The shaft of a 2,000 rpm servo motor. Stations run rearward from the mounting face.

- Drive end: 19 k6, -40 to 0; key 6 x 6 x 30; M6 centre thread.
- Seal lips for a 25 mm shaft, between 5 and 12.
- Front bearing: 25 x 15 mm, 19 to 34, fitted from the drive end and held both ways; 1.2 mm circlip.
- Rotor sheets: 76 to 186, bore 28, with a tab 5.9 wide and 2 high. A 4 mm end plate at each end, bore 27.88, is shrunk on.
- Rear bearing: 20 x 14 mm, from 201.
- Resolver: bore 15, 223 to 249; key 4 x 4 x 12; M12 x 1 nut, 14.4 high.
- Magnets are placed from the tab's angle; the resolver must agree with it.
- Loads: 700 N radially at -20, 200 N axially, 30 N m.
- 2,000 a year.

Diameters step down both ways from a 32 mm collar between stations 34 and 72. The collar stops the front bearing on one side and the first end plate on the other, so everything slides on from its own end.

C45 bar is turned, its keyways are milled and its seats ground between centres. That takes a centre in each end; with the drive end's alone, the seats couldn't be ground this way. The drive end's is the mouth of its M6 hole. The resolver end's is plain: 60°, drilled 2.5 mm, 5.5 mm deep, with a 5.3 mm mouth, which fits inside the M12 thread. The weakest place is the drive keyway, where 15.5 mm remains. Bending and peak torque give about 77 MPa there, so the steel needs no heat treatment. The seal's track stays unhardened too, which costs some wear life.

That track is 24.9 mm, so the 25 mm bearing passes without scratching it. The rotor seat is 27.94: loose for bonding the sheets, 0.06 tight for the end plates.

All three keyways lie in one line, which ties magnets and resolver to the same angle. The rotor keyway runs out at the rear, so the tabs can enter. A relief groove ends the M12 thread.

CAD program (OpenSCAD, mm):

```openscad
// Shaft.

$fn = 96;
eps = 0.01;

LEAD_IN = 0.5;
PITCH = 1; // M6
STACK_AT = 76;
STACK_L = 110;
PLATE_T = 4;
END_D = 19.01;
END_L = 40;
END_THREAD_L = 16;
END_SINK_D = 9.5;
// the keyways are P9
KEY_W = 6;
KEY_L = 30;
KEY_FIT = 0.02;
KEYWAY_DEPTH = 3.5;
TAB_FLOOR_R = 11.7;
COLLAR_D = 32;
CORE_SEAT_D = 27.94;
REAR_COLLAR_D = 26;
NECK_D = 18;
// the seal's track, h11, which the bearing passes without touching
TRACK_D = 24.9;
TRACK_END_AT = 14;
// DIN 6885 A 4 x 4 x 12
RESOLVER_KEY = [4, 12];
RESOLVER_KEY_AT = 233;
RESOLVER_KEYWAY_DEPTH = 2.5;
SHAFT_END_AT = 265;
NUT_THREAD = 12;
RELIEF_AT = 246;
RELIEF_D = 10.4;
RELIEF_W = 2.5;
// the resolver end's centre, for grinding
CENTRE_D = 2.5;
CENTRE_L = 5.5;
CENTRE_SINK_D = 5.3;
FRONT_BEARING = [25, 52, 15]; // 6205
FRONT_BEARING_AT = 19;
REAR_BEARING = [20, 47, 14]; // 6204
REAR_BEARING_AT = 201;
JOURNAL_FIT = 0.01;
CLIP_GROOVE_D = 23.9;
CLIP_GROOVE_W = 1.3;
RETAINER_AT = FRONT_BEARING_AT + FRONT_BEARING[2];
SPRING_AT = REAR_BEARING_AT + REAR_BEARING[2];
RESOLVER = [15, 52, 26];
RESOLVER_AT = 223;
RESOLVER_SEAT_D = RESOLVER[0] - 0.02;

// The section of a ring, as (radius, z).
module annulus(bore, outside, start, end) {
    translate([bore / 2, start])
        square([(outside - bore) / 2, end - start]);
}

function drill_depth(thread_length) = thread_length + 2.5 * PITCH;

// The section of a blind tapped hole from z = 0 down, with its tap drill.
module tapped_hole(size, length) {
    core = (size - PITCH) / 2;
    deep = drill_depth(length);
    tip = deep + core * tan(20);
    polygon([
        [-eps, eps], [size / 2, eps], [size / 2, -length], [core, -length],
        [core, -deep], [0, -tip], [-eps, -tip]
    ]);
}

// The section of a 60 degree countersink from z = 0 down.
module countersink(diameter) {
    depth = diameter / 2 / tan(30);
    polygon([
        [-eps, eps], [diameter / 2, eps], [diameter / 2, 0],
        [0, -depth], [-eps, -depth]
    ]);
}

// From the drive end to the collar, as (radius, z).
function shaft_front_profile() =
    let (
        end = END_D / 2,
        track = TRACK_D / 2,
        journal = (FRONT_BEARING[0] + JOURNAL_FIT) / 2,
        collar = COLLAR_D / 2,
        fillet = 0.6
    )
    [
        [end - 1, -END_L],
        [end, 1 - END_L],
        for (a = [180:-7.5:90])
            [end + fillet + fillet * cos(a), -fillet + fillet * sin(a)],
        [track - 0.8, 0],
        [track, 2],
        [track, TRACK_END_AT],
        [journal, TRACK_END_AT + LEAD_IN],
        [journal, RETAINER_AT],
        [collar - LEAD_IN, RETAINER_AT],
        [collar, RETAINER_AT + LEAD_IN]
    ];

// From the collar to the resolver end; each step is (diameter, z of its end, chamfer).
function shaft_rear_profile() =
    let (steps = [
        [NUT_THREAD, SHAFT_END_AT, 0.8],
        [RESOLVER_SEAT_D, RELIEF_AT, LEAD_IN],
        [NECK_D, RESOLVER_AT, 0.3],
        [REAR_BEARING[0] + JOURNAL_FIT, SPRING_AT + 1, LEAD_IN],
        [REAR_COLLAR_D, REAR_BEARING_AT, LEAD_IN],
        [CORE_SEAT_D, STACK_AT + STACK_L + PLATE_T + 1.5, LEAD_IN],
        [COLLAR_D, STACK_AT - PLATE_T, 0.3]
    ])
    [
        for (i = [len(steps) - 1:-1:0])
            let (r = steps[i][0] / 2, z = steps[i][1], edge = steps[i][2])
            each [
                [r, z - edge],
                [r - edge, z],
                if (i > 0) [steps[i - 1][0] / 2, z]
            ]
    ];

module shaft_section() {
    difference() {
        polygon(concat(
            [[0, -END_L]],
            shaft_front_profile(),
            shaft_rear_profile(),
            [[0, SHAFT_END_AT]]
        ));
        annulus(CLIP_GROOVE_D, COLLAR_D, FRONT_BEARING_AT - CLIP_GROOVE_W, FRONT_BEARING_AT);
        annulus(RELIEF_D, NECK_D, RELIEF_AT, RELIEF_AT + RELIEF_W);
        translate([0, -END_L])
            mirror([0, 1]) {
                tapped_hole(6, END_THREAD_L);
                countersink(END_SINK_D);
            }
        translate([0, SHAFT_END_AT]) {
            translate([-eps, -CENTRE_L])
                square([CENTRE_D / 2 + eps, CENTRE_L + eps]);
            countersink(CENTRE_SINK_D);
        }
    }
}

// A round-ended slot along z, centred at z = at, from x = floor_r outwards.
module keyway(floor_r, at, length, width, height) {
    translate([floor_r, 0, at])
        rotate([90, 0, 90])
            linear_extrude(height)
                hull()
                    for (side = [-1, 1])
                        translate([0, side * (length - width) / 2])
                            circle(d = width);
}

difference() {
    rotate_extrude()
        shaft_section();
    // Keyways in one line, for the drive key, the tabs of the rotor sheets and the resolver
    keyway(END_D / 2 - KEYWAY_DEPTH, -END_L / 2, KEY_L, KEY_W - KEY_FIT, KEY_W);
    keyway(TAB_FLOOR_R, (STACK_AT + REAR_BEARING_AT) / 2,
           REAR_BEARING_AT - STACK_AT + KEY_W, KEY_W, KEY_W);
    keyway(RESOLVER_SEAT_D / 2 - RESOLVER_KEYWAY_DEPTH, RESOLVER_KEY_AT,
           RESOLVER_KEY[1], RESOLVER_KEY[0] - KEY_FIT, RESOLVER_KEY[0]);
}
```
